Four M8 button-head screws hold the sheet-steel side covers of a tracked carrier, two on each side. Each screw passes a 3 mm cover and enters a thread in the frame's 8 mm wall, but cover and wall stand 9 mm apart, and the sheet must not be drawn in when the screw is tightened to about 15 kN. Something has to fill that gap round each screw and stay on the wall when the cover is taken off for cleaning; 240 a year, in mud and water.

What is missing is a stiff distance piece, so this is a plain sleeve, 9 mm long to match the gap. It is drilled and parted off S235 round bar, which needs no tool of its own, and is welded to the wall so that it can't drop when the cover comes off.

The 9 mm bore gives the M8 screw its usual clearance. The outside is 20 mm. Edges inside and out are chamfered 0.5, which leaves end faces from 10 to 19 mm in diameter, or 205 mm². The screw's 15 kN presses on them with 73 MPa, well within what mild steel bears.

The part in OpenSCAD (millimetres):

```openscad
// Cover boss.

$fn = 96;

CLEAR_8 = 9;  // ISO 273 medium
THIN = 3;
PLATE = 8;
TRACK_Y = 280;
FRAME_GAP = 144;
WALL_OUT = TRACK_Y + FRAME_GAP / 2;
COVER_Y = 372;
COVER_GAP = COVER_Y - THIN - WALL_OUT - PLATE;
POST_D = 20;

outer = POST_D;
inner = CLEAR_8;
length = COVER_GAP;
edge = 0.5;

// A tube standing on z = 0, with all four rims chamfered.
module boss(outer, inner, length, edge) {
    rotate_extrude()
        polygon([
            [inner / 2 + edge, 0],
            [outer / 2 - edge, 0],
            [outer / 2, edge],
            [outer / 2, length - edge],
            [outer / 2 - edge, length],
            [inner / 2 + edge, length],
            [inner / 2, length - edge],
            [inner / 2, edge]
        ]);
}

boss(outer, inner, length, edge);
```
